Job: the link between a motor crank and the lever that spreads a gripper's hooks.

All positions are from the motor's axis. The crank's pin runs on a 9 mm radius. The lever's pin sits 88.00 out and 13.00 down with the hooks shut, and 89.13 out and 12.95 down with them spread. In the spread position crank and link must lie in one line, so that the load cannot turn the motor. Both pins are shoulder screws, 3.95 mm in diameter, with 2.4 mm between face and head. A flat cover lies 19 mm below the motor's axis.

If the hooks jam while shut, the motor, which stalls at 2 N m, pushes the link with 440 N. The motion is slow: at each grip the link swings about 3°, and the crank's pin turns a little over 30° in its eye. The air is dry. Quantity is 8,000 a year.

The length follows from the spread position: √(89.13² + 12.95²) = 90.07 mm, less the crank's 9, is 81.07 mm between eyes.

A flat strip of 2 mm S235, laser cut and zinc plated, is enough. It leaves 0.4 mm of side play under the screw heads. The eyes are reamed to 4 mm, because play here comes straight off the hooks' small movement.

The ends have a radius of 4.5 mm. At the lever, 13 mm down, that reaches 17.5 mm and clears the cover by 1.5. The sides run straight between the ends, so the bar is 9 mm wide throughout.

Pushed by 440 N, it could buckle over its thin side. With I = 9 × 2³ / 12 = 6 mm⁴, that would take π² × 210,000 × 6 / 81² = 1,900 N, four times the load. A jam with crank and bar within about 7° of one line could still reach that, so it needs a test. Beside an eye, the stress is 440 / (5 × 2) = 44 MPa.

The model, in build123d:

```python
"""Gripper bar. Its origin lies in the middle of the crank's eye, not on the motor's axis; x runs along the bar to the lever's eye."""

from math import acos, cos, hypot, radians, sin
from build123d import *

HOOK_X = 206
HOOK_SWING = 5
GEAR_MODULE = 0.7
GEAR_TEETH = 20
ROD_GAP = GEAR_MODULE * GEAR_TEETH
LEVER = 13
CRANK = 9
BAR_T = 2
GRIP_MOTOR_X = 125
LEVER_SHUT = (HOOK_X + ROD_GAP / 2 - GRIP_MOTOR_X, -LEVER)
LEVER_SPREAD = (LEVER_SHUT[0] + LEVER * sin(radians(HOOK_SWING)), -LEVER * cos(radians(HOOK_SWING)))
BAR_LENGTH = hypot(*LEVER_SPREAD) - CRANK


def eyes(length, r0, r1):
    """A lever from an eye at the origin to an eye at x = length."""
    lean = acos((r0 - r1) / length)
    a, b = (r0 * cos(lean), r0 * sin(lean)), (length + r1 * cos(lean), r1 * sin(lean))
    with BuildSketch() as sketch:
        with BuildLine():
            ThreePointArc(a, (-r0, 0), (a[0], -a[1]))
            Line((a[0], -a[1]), (b[0], -b[1]))
            ThreePointArc((b[0], -b[1]), (length + r1, 0), b)
            Line(b, a)
        make_face()
    return sketch.sketch


def holes(plane, points, d, depth=None):
    """Holes from the plane inward; through everything if no depth is given."""
    with Locations(plane), Locations(*points):
        Cylinder(d / 2, depth, align=(Align.CENTER, Align.CENTER, Align.MAX), mode=Mode.SUBTRACT) if depth else Hole(d / 2)


with BuildPart() as part:
    extrude(eyes(BAR_LENGTH, 4.5, 4.5), amount=BAR_T)
    holes(Plane.XY, [(0, 0), (BAR_LENGTH, 0)], 4)

result = part.part
```
